This belt is the running surface of a robot's track, gripping grass, gravel and stair noses. It runs on two wheels of 88 mm radius and 19 mm width, 474 mm apart, with 15 mm of tightening travel. Inside, along each edge, a 24.5 mm wide strip of driving lugs is bonded on and held by two 2.9 mm screws in each lug, 20.5 and 27.5 mm from the belt's middle, put in from outside. Twelve lugs must go round a wheel. The body's wall stands 48.5 mm inboard of the belt's middle, and the whole track may be 230 mm high. Each run is set to 200 N, and driving adds up to 69 N to one of them. We need 120 belts a year.

A splice would be the weak point of a loop that flexes round two wheels, so I mould the belt endless, cleats included, in natural rubber of 65 Shore A. Polyester mesh laid into the mould carries the pull. I expect about 1% of stretch at 1,100 N, so 269 N gives a quarter of a percent, well within the tightening travel.

The belt is 5 mm thick and 70 mm wide, which takes both strips and leaves 21 mm between them for the wheels. Its length at mid-thickness is 1,517 mm, and 32 pitches of 47.4 mm make exactly twelve round a wheel.

There are 32 cleats, 10 mm wide and 7 mm high, across nearly the full width. They have 8 degrees of draft and rounded tops and ends, so they leave the mould easily. They stand midway between the lugs, so the screw holes fall in the bare belt, where a driver reaches them. The holes are drilled 3.6 mm after moulding.

The part in CadQuery (millimetres):

```python
"""Track belt."""

from math import degrees, pi
import cadquery as cq

WHEELBASE = 474  # ten pitches
BELT_W, BELT_T = 70, 5  # moulded endless with its cleats, on polyester mesh plies that stretch 1% under 1100 N
BELT_HOLE = 3.6
PITCHES = 32  # of 47.4 mm: twelve go round a wheel
CLEAT_L, CLEAT_W, CLEAT_H, CLEAT_DRAFT, CLEAT_R, CLEAT_END_R = 69, 10, 7, 8, 2.5, 6
LUG_SCREWS = (20.5, 27.5)  # from the middle of the belt
CORE_R = 88
SIDES = (1, -1)  # left, right
PITCH_R = CORE_R + BELT_T / 2
BELT_L = 2 * WHEELBASE + 2 * pi * PITCH_R
MID_Y = WHEELBASE / 2


def station(pitches):
    """A place on the belt's inner face, so many pitches from the cleat that points to -y: x across the belt, z outward."""
    half_turn = pi * PITCH_R
    run = (pitches * BELT_L / PITCHES + half_turn / 2) % BELT_L  # from under the axle at y = 0, round its -y side
    rear, run = divmod(run, half_turn + WHEELBASE)
    straight = max(run - half_turn, 0)
    angle = degrees(min(run, half_turn) / PITCH_R) + 180 * rear
    y = WHEELBASE - straight if rear else straight
    return cq.Location((0, y, 0), (1, 0, 0), 180 - angle) * cq.Location((0, 0, CORE_R))


CLEAT_STATIONS = [station(k) for k in range(PITCHES)]
LUG_STATIONS = [station(k + 0.5) for k in range(PITCHES)]
BELT_SCREWS = [side * x for side in SIDES for x in LUG_SCREWS]


def track_loop(inner, outer):
    """A band round both axles, in y and z."""
    return (
        cq.Workplane("YZ", origin=(-BELT_W / 2, MID_Y, 0))
        .slot2D(WHEELBASE + 2 * outer, 2 * outer)
        .slot2D(WHEELBASE + 2 * inner, 2 * inner)
        .extrude(BELT_W)
    )


def cleat():
    """It stands on z = 0, with its root sunk into the belt."""
    return (
        cq.Workplane("XY")
        .rect(CLEAT_L, CLEAT_W)
        .extrude(CLEAT_H, taper=CLEAT_DRAFT)
        .faces(">Z").edges("|Y").fillet(CLEAT_END_R)
        .faces(">Z").edges("|X").fillet(CLEAT_R)
        .faces("<Z").wires().toPending()
        .extrude(-BELT_T / 2)
    )


def moulded_belt():
    loop, bar = track_loop(CORE_R, CORE_R + BELT_T), cleat().val()
    bars = [bar.moved(place * cq.Location((0, 0, BELT_T))) for place in CLEAT_STATIONS]
    return loop.union(cq.Compound.makeCompound(bars))


screw = cq.Workplane("XY").cylinder(2 * BELT_T, BELT_HOLE / 2).val()
holes = [screw.moved(place * cq.Location((x, 0, BELT_T / 2))) for place in LUG_STATIONS for x in BELT_SCREWS]

result = moulded_belt().cut(cq.Compound.makeCompound(holes))
```
